At launch a 6.3 kg battery presses backward at 6 g, some 370 N, and this cross member in a drone's fuselage must stop it. Sizes are from the fuselage axis. The battery's rear face is 108 mm wide and reaches from 52.5 mm below to 76.5 mm above. Two side plates, 3 mm thick with inner faces at 57 mm, have upright slots from -32 to +16 mm; the outer skin is at about 87 mm, with a seam strip 14 mm high and 3 mm thick inside it. The skin is of ASA, which shrinks more than plywood in the cold, so it must slide on this frame. The floor's top is at -54 mm, and a 3 mm deck butts on from behind at -12 to -9 mm. Electronics 96 mm wide, whose board lies on spacers with its underside at -3 mm, must slide out forward above the deck, and a backup pack of 70 × 20 mm below it, from -44 mm up, with a plug that stands out 10 mm at one side. Cable looms pass at 71 mm to each side, 19 mm below the axis. We build 200 a year, for use down to -40 °C.

The battery's push should go into the deck's edge, since a thin frame bends easily across its face. A bar from -22 to -2 mm lies in front of that edge and spreads the load: 370 N over 108 × 3 mm is 1.1 MPa. So 3 mm birch plywood, cut by laser and varnished, is enough.

Above the bar the frame is open at the top and 99 mm wide, which gives the electronics 1.5 mm at each side. The bar's top is 1 mm higher than the underside of their board, so the board is lifted some 2 mm off its spacers before it slides out. Below it a window of 99 × 24 mm passes the backup pack. The uprights left beside the openings are 7.5 mm wide, and the battery overlaps them by 4.5 mm.

An ear at each side passes through the side plate's slot to the skin, and locates the frame while the glue sets at the side plates and the deck. The ears are not glued to the skin. Each ear is notched round the seam strip and has a 16 mm hole for the loom.

The part in CadQuery (millimetres):

```python
"""Battery frame. Takes the battery's push at launch. The avionics slide out forward over its bar, and the backup pack with its plug under it.

Drawn flat about its middle plane: x across the fuselage, y up from its axis.
"""

import functools
import math
import cadquery as cq

GLUE = 0.15  # bond line under a skin
SEAM = 0.1
PLY = 3
HULL_WALL = 1.2
FIT = HULL_WALL + GLUE  # the inset of what meets the shell; this frame's ears are not bonded to it
HULL_LEAN = 0.026  # draft of the flat sides
HULL = [  # station, half width, top, bottom, fullness above and below
    (-246, 66, 66, 66, 2, 2), (-207, 72, 72, 72, 2, 2), (-140, 81, 87, 81, 2.2, 2.7), (-70, 86, 95, 84, 2.3, 3.2),
    (10, 88, 101, 86, 2.5, 3.5), (130, 89, 116, 89, 3.1, 3.7), (300, 89, 116, 95, 3.1, 3.7), (420, 89, 107, 102, 2.8, 3.5),
    (540, 86, 94, 106, 2.4, 3.3), (610, 82, 87, 104, 2.3, 3), (680, 75, 78, 96, 2.2, 2.8), (760, 63, 63, 82, 2.1, 2.5),
    (840, 52, 50, 63, 2, 2.2), (920, 44, 43, 48, 2, 2), (990, 41, 41, 42, 2, 2), (1060, 41, 41, 41, 2, 2), (1314, 41, 41, 41, 2, 2)]
NOSE_Y = HULL[0][0]
TAIL_Y = HULL[-1][0]
BAY_HALF = 57
EAR_Z = (-32, 16)
FLOOR_Z = -57
FRONT, LOW, HIGH = 32, FLOOR_Z + PLY, 50  # front face, and the lowest and highest level between the side plates
LOOM_AT, LOOM_HOLE = (71, -19), 16
STRIP_W = 14
STRIP_T = 3
BACKUP_SIZE = (70, 20, 38)
NEST_WALL = 10
BOARD_SIDE = 96


@functools.cache
def girth(y):
    """Half width, top, bottom and fullness at a station, on fair curves through the rows."""
    y = min(y, TAIL_Y)
    rates = [[(v - u) / (b[0] - a[0]) for u, v in zip(a[1:], b[1:])] for a, b in zip(HULL, HULL[1:])]
    slopes = [rates[0], *([2 * p * q / (p + q) if p * q > 0 else 0 for p, q in zip(a, b)] for a, b in zip(rates, rates[1:])), [0] * 5]
    k = max(i for i, row in enumerate(HULL[:-1]) if row[0] <= max(y, NOSE_Y))
    step = HULL[k + 1][0] - HULL[k][0]
    t = (y - HULL[k][0]) / step
    return tuple((1 + 2 * t) * (1 - t) ** 2 * a + t * (1 - t) ** 2 * step * p + t * t * (3 - 2 * t) * b + t * t * (t - 1) * step * q
                 for a, b, p, q in zip(HULL[k][1:], HULL[k + 1][1:], slopes[k], slopes[k + 1]))


def half_girth(y, side, inset):
    width, top, bottom, above, below = girth(y)
    high, full = (top, above) if side > 0 else (bottom, below)
    return width - inset, high - inset, full, HULL_LEAN * min(1, 2 * (full - 2))


def hull_x(y, z, inset=0):
    width, high, full, lean = half_girth(y, 1 if z >= 0 else -1, inset)
    return (width - lean * abs(z)) * max(1 - (abs(z) / high) ** full, 0) ** (1 / full)


def hull_arch(y, side, inset):
    """Points (x, z) over the upper or lower half of a section."""
    width, high, full, lean = half_girth(y, side, inset)
    points = []
    for k in range(21):
        c, s = math.cos(k * math.pi / 20), abs(math.sin(k * math.pi / 20))
        r = (abs(c) ** full + s ** full) ** (-1 / full)
        points.append(((width - lean * high * r * s) * r * c, side * high * r * s))
    return points


def strip_x(y, z=STRIP_W / 2):
    """The outer face of a seam strip."""
    return hull_x(y, z, FIT + SEAM)


SLOT = 0.1  # play of a tab in its slot
NEST_FLOOR = FLOOR_Z + PLY + NEST_WALL


def between(x0, x1, y0, y1):
    """A plate between two corners."""
    return cq.Workplane("XY").box(abs(x1 - x0), abs(y1 - y0), PLY).translate(((x0 + x1) / 2, (y0 + y1) / 2, 0))


def inner_arch(front, rear, side, inset=FIT):
    """Half of the largest section that lies inside the skin between two stations."""
    return [min(a, b, key=lambda p: math.hypot(*p)) if 0 < k < 20 else (min(a[0], b[0], key=abs), 0)
            for k, (a, b) in enumerate(zip(hull_arch(front, side, inset), hull_arch(rear, side, inset)))]


rear = FRONT + PLY
hull = (
    cq.Workplane("XY")
    .spline(inner_arch(FRONT, rear, 1))
    .spline(inner_arch(FRONT, rear, -1)[::-1])
    .close()
    .extrude(PLY / 2, both=True)
)

# Between the side plates it has ears that pass through them to the skin.
plate = (
    between(-BAY_HALF, BAY_HALF, LOW, HIGH)
    .union(between(-100, -BAY_HALF + 1, *EAR_Z))
    .union(between(BAY_HALF - 1, 100, *EAR_Z))
    .intersect(hull)
)

inner = min(strip_x(y, side * STRIP_W / 2) for y in (FRONT, rear) for side in (1, -1)) - STRIP_T - SLOT
for side in (1, -1):
    plate = plate.cut(between(side * inner, side * 100, -STRIP_W / 2 - SLOT, STRIP_W / 2 + SLOT))

plate = plate.cut(
    cq.Workplane("XY")
    .pushPoints([LOOM_AT, (-LOOM_AT[0], LOOM_AT[1])])
    .cylinder(PLY, LOOM_HOLE / 2)
)

half = BOARD_SIDE / 2 + 1.5
for low, high in ((-2, 70), (NEST_FLOOR - 2, NEST_FLOOR + BACKUP_SIZE[1] + 2)):
    plate = plate.cut(between(-half, half, low, high).edges("|Z").fillet(3))

result = plate
```
